This part hangs the lifting screw of a pipetting head from its carriage plate, and holds the motor that drives the screw by a belt.

- Datum: the screw's axis, z = 0 at the top of its bearing pair (8 x 22 x 14 mm). A retainer closes it from above, with M3 at x = ±15.5.
- The carriage plate's face is at x = 42, with tapped M5 holes at y = ±16, z = -7 and -23.
- Motor: 56.4 mm square, pilot 38.1, four M5 on a 47.14 square, hanging below, axis at (-19, 58.5). Its shaft is 30 mm long; the belt's middle runs at z = 20.
- The motor must move at least 4 mm toward the screw to fit the belt, and 1 mm away to tension it.
- A guard strip is held by one M3 in the plane x = -20, at z = -22.
- Axial load up to 1,280 N, either way.
- 120 a year.

Bearing and motor belong in one piece, because the belt's tension pulls them together. I mill it from a block of 6061-T6 in two set-ups, drill the side holes in a jig, and anodise it.

The bearing part is 62 deep, 44 wide and 30 high. The seat is bored from above, 22 mm wide and 14 deep, on a shoulder with a 19 mm hole. The head's weight rests on that shoulder; when the head presses down, the bearing pushes up against the retainer.

1,280 N at 42 mm from the plate makes 54 N m. Four long M5 screws pass right through the block. The lower two take about 1.1 kN each when the head presses down, and the upper two when the load pulls down. The 8.5 mm heads of the two at y = 16 reach y = 20.25, so the inner corner at (-20, 24.8) is rounded to only 4 mm: that rounding starts at y = 20.8 and clears the heads. One of 6.5 mm would start at y = 18.3 and stand 0.3 mm high under their edge, and they wouldn't seat flat.

Beside the bearing the block thins to an 8 mm shelf. The motor hangs under it, and its shaft still reaches 2 mm past the belt's middle. Pilot and screw holes are slots that let it slide 4.5 mm in and 1.5 mm out.

The part in CadQuery (millimetres):

```python
"""Upper support."""

import math
import cadquery as cq


def pair(half, middle=0):
    return middle - half, middle + half


PITCH = {2.5: 0.45, 3: 0.5, 4: 0.7, 5: 0.8, 6: 1, 8: 1.25, 10: 1.5, 16: 1.5}
CLEARANCE = {2.5: 2.9, 3: 3.4, 4: 4.5, 5: 5.5, 6: 6.6, 8: 9}
LEAD_IN = 0.5
BIG_MOTOR = 56.4
BIG_HOLES = pair(23.57)
BIG_PILOT = 38.1
BEARING_D = 22
BEARING_W = 7
BEARING_SHOULDER = 19
Y_PLATE_H = 437
Z_SCREW_X = -42
SUPPORT_DEPTH = 62
SUPPORT_W = 44
SUPPORT_H = 30
SHELF_T = 8
LOWER_SUPPORT_H = 20
SUPPORT_SCREWS = pair(16)
SUPPORT_SCREWS_Z = (-7, -23)
RETAINER_SCREWS = pair(15.5)
Z_BELT_CENTRES = 61.5
Z_BELT_ANGLE = 18
Z_MOTOR_X = -Z_BELT_CENTRES * math.sin(math.radians(Z_BELT_ANGLE))
Z_MOTOR_Y = Z_BELT_CENTRES * math.cos(math.radians(Z_BELT_ANGLE))
Z_TAKE_UP = (-4.5, 1.5)
GUARD_SCREWS_Z = (-22, LOWER_SUPPORT_H / 2 - Y_PLATE_H)


def blind_threads(body, plane, points, m, depth):
    """Tapped holes whose drill goes three pitches deeper."""
    drill = round(m - PITCH[m] + 0.01, 1)
    for d, deep in ((m, depth), (drill, depth + 3 * PITCH[m])):
        body = body.cut(cq.Workplane(plane).pushPoints(points).circle(d / 2).extrude(-deep))
    return body


def z_motor_slots(body, points, d):
    """About places on the motor's face."""
    travel = Z_TAKE_UP[1] - Z_TAKE_UP[0]
    middle = Z_MOTOR_Y + sum(Z_TAKE_UP) / 2
    slots = (
        cq.Workplane("XY")
        .pushPoints([(Z_MOTOR_X + x, middle + y) for x, y in points])
        .slot2D(travel + d, d, 90)
        .extrude(-SHELF_T)
    )
    return body.cut(slots)


def make_upper_support():
    """Holds the ball screw's fixed bearing, and the Z motor in slots; drawn about the screw."""
    x0, x1, y, shelf = -SUPPORT_DEPTH - Z_SCREW_X, -Z_SCREW_X, SUPPORT_W / 2, BIG_MOTOR / 2 + 1
    left, right = pair(shelf, Z_MOTOR_X)
    near, far = Z_MOTOR_Y - shelf + Z_TAKE_UP[0], Z_MOTOR_Y + shelf + Z_TAKE_UP[1]

    corners = [
        (x0, -y, 2),
        (x1, -y, 1),
        (x1, y, 1),
        (right, y, 6.5),
        (right, far, 4),
        (left, far, 4),
        (left, near, 4),
        (x0, near, 4),  # the last clears screw heads
    ]
    body = cq.Workplane("XY").polyline([(u, v) for u, v, _ in corners]).close().extrude(-SUPPORT_H)
    for u, v, r in corners:
        body = body.edges(cq.selectors.NearestToPointSelector((u, v, -SUPPORT_H / 2))).fillet(r)

    body = body.cut(
        cq.Workplane("XY")
        .box(200, 100 - y, SUPPORT_H - SHELF_T, centered=False)
        .translate((-100, y, -SUPPORT_H))
    )

    # A bore with a lead-in chamfer.
    body = body.faces(">Z").workplane(origin=(0, 0, 0)).hole(BEARING_SHOULDER)
    body = (
        body.faces(">Z")
        .workplane(origin=(0, 0, 0))
        .cskHole(BEARING_D, BEARING_D + 2 * LEAD_IN, 90, depth=2 * BEARING_W)
    )
    body = blind_threads(body, cq.Plane.XY(), [(x, 0) for x in RETAINER_SCREWS], 3, 7)

    body = z_motor_slots(body, [(0, 0)], BIG_PILOT + 0.3)
    body = z_motor_slots(body, [(u, v) for u in BIG_HOLES for v in BIG_HOLES], CLEARANCE[5])

    body = (
        body.faces(">X")
        .workplane(origin=(x1, 0, 0))
        .pushPoints([(v, z) for v in SUPPORT_SCREWS for z in SUPPORT_SCREWS_Z])
        .hole(CLEARANCE[5])
    )
    back = cq.Plane(origin=(x0, 0, GUARD_SCREWS_Z[0]), xDir=(0, 1, 0), normal=(-1, 0, 0))
    return blind_threads(body, back, [(0, 0)], 3, 5.5)


result = make_upper_support()
```
